When a 12 kV expulsion fuse blows, the arc burns inside this tube. The tube must help to put it out and lead the gas downward. Distances are down from the upper end of the pressure tube round it.

- Pressure tube: 19 mm bore, 193 mm long. It takes the gas pressure over that length.
- Fuse link: its 12 mm paper sheath reaches down to 76 mm. A 9 mm sleeve and a 6.5 mm copper tail follow and are drawn downward.
- Below the pressure tube a spring of 21.4 mm inside diameter surrounds the part. Its lower end drops from 233 to 293 mm as the fuse blows, and hot gas must not reach its coils.
- The spring drives a sleeve with a 19.2 mm bore, which slides round this part. A crosspiece in the sleeve rests at 316 mm.
- Breaking current: 6.3 kA.
- Quantity: 20,000 a year.

Vulcanised fibre gives off gas where an arc touches it, and that gas blows the arc out. The liner is a plain tube, wound on a mandrel and cut to length.

Its 18.6 mm outside leaves 0.2 mm all round for epoxy in the pressure tube, and 0.3 mm to the sliding sleeve. The 13 mm bore clears the link's sheath by 0.5 mm all round. Between them is a 2.8 mm wall, which burns away a little at each fault.

The length is 314 mm, so the liner runs on 121 mm below the pressure tube as a nozzle. The spring's end drops to 293 mm, and the liner still reaches 21 mm past it. If it ended with the pressure tube, the gas would strike the coils. It stops 2 mm short of the sleeve's crosspiece.

Below the pressure tube its wall stands alone against the gas, so a breaking test must prove it.

CAD program (CadQuery, mm):

```python
"""Liner. It runs on below the pressure tube as the nozzle that shields the spring.

z = 0 is its lower end; its top is level with the pressure tube's upper end.
"""

import cadquery as cq

GLUE = 0.2  # epoxy line
BOSS_Z = 425
SHANK_L = 18
TOP_FACE_Z = BOSS_Z - SHANK_L
HEAD_H = 5.3
CONICAL_M8 = (8.4, 18, 2)
CONTACT_T = 1.5
LINER_D = 19
LINER_BORE = 13
SOCKET_L = 20
CAP_ROOF = 12
UPPER_BODY_L = 24
UPPER_NECK_L = 18
RING_Z = 48
BUTTON_T = 2
CAP_TOP = TOP_FACE_Z - CONTACT_T - CONICAL_M8[2] - HEAD_H
BUTTON_Z = CAP_TOP - CAP_ROOF - BUTTON_T
UPPER_Z = BUTTON_Z - UPPER_NECK_L - UPPER_BODY_L
TUBE_TOP = UPPER_Z + SOCKET_L
outside = LINER_D - 2 * GLUE
bore = LINER_BORE
length = TUBE_TOP - RING_Z

result = cq.Workplane("XY").circle(outside / 2).circle(bore / 2).extrude(length)
```
